A prosthetic elbow is locked without current by a spring-loaded pin that drops between the teeth of a star wheel on the motor shaft. Radii are from that shaft. The teeth end at 18.6 mm, the gaps' floor is at 16 mm, and the wheel slips at 0.65 N m. The housing guides the pin in a 3 mm reamed bore from 20 to 31.5 mm. Outside it a solenoid plunger, which has its own bore, draws the pin by 2 mm, once the elbow's motor has taken the load off it; its fork begins at 36.5 mm, is 1.2 mm wide and 4 mm deep, and has a 1.5 mm cross pin at 38.7 mm. A coil spring, 5 mm outside and 4.4 mm inside, pushes inward with about 0.5 N. The wheel may be turning at full motor speed when the pin falls in. We build 60 a year.

Half a newton has to move this pin, so it must never bind. Its shank is ground to 2.96 mm for the 3 mm bore. At the plunger end there is a 0.8 mm tongue in the 1.2 mm fork, with a 2 mm eye round the 1.5 mm cross pin. Pin and plunger can then each follow their own bore.

A 6.5 mm collar, 1.2 mm thick, stops on the housing at 31.5 mm and gives the spring its seat; the 4 mm neck behind it keeps the spring centred. The tip then stands at 17.3 mm, 1.3 mm into the teeth and clear of the floor. Drawn by 2 mm, it clears the teeth by 0.7 mm.

The side load is only 0.65 N m / 18 mm = 36 N, but the teeth strike the tip at speed. So the pin is turned from 42CrMo4, its tongue milled and drilled, and then it is hardened before grinding.

The model, in CadQuery:

```python
"""Lock pin."""

import cadquery as cq

DRIVE_R = 31.5
LOCK_D = 3
LOCK_TIP = 17.3
LOCK_COLLAR = (6.5, 1.2)

PLUNGER_D = 4
PLUNGER_FRONT = DRIVE_R + 5
PLUNGER_PIN = (1.5, 4)
PLUNGER_PIN_AT, TONGUE_T, TONGUE_EYE = PLUNGER_FRONT + 2.2, 0.8, 2
TONGUE, TONGUE_EYE_AT = (PLUNGER_FRONT - 0.4, PLUNGER_FRONT + 3.7), PLUNGER_PIN_AT - (TONGUE_EYE - PLUNGER_PIN[0]) / 2

collar = (
    cq.Workplane("XY", origin=(0, 0, DRIVE_R))
    .circle(LOCK_COLLAR[0] / 2)
    .extrude(LOCK_COLLAR[1])
    .faces("<Z")
    .chamfer(0.2)
)
plunger = (
    cq.Workplane("XY", origin=(0, 0, DRIVE_R + LOCK_COLLAR[1]))
    .circle(PLUNGER_D / 2)
    .extrude(TONGUE[1] - DRIVE_R - LOCK_COLLAR[1])
    .faces(">Z")
    .chamfer(0.3)
)
flats = (
    cq.Workplane("XY", origin=(0, 0, TONGUE[0]))
    .pushPoints([(0, side * (TONGUE_T + PLUNGER_D) / 2) for side in (-1, 1)])
    .rect(2 * PLUNGER_D, PLUNGER_D)
    .extrude(6)
)
eye = (
    cq.Workplane("XZ", origin=(0, 0, TONGUE_EYE_AT))
    .circle(TONGUE_EYE / 2)
    .extrude(PLUNGER_D, both=True)
)

pin = (
    cq.Workplane("XY", origin=(0, 0, LOCK_TIP))
    .circle(LOCK_D / 2 - 0.02)
    .extrude(DRIVE_R - LOCK_TIP)
    .faces("<Z")
    .chamfer(0.2)
    .union(collar)
    .union(plunger)
    .cut(flats)
    .cut(eye)
)

result = pin
```
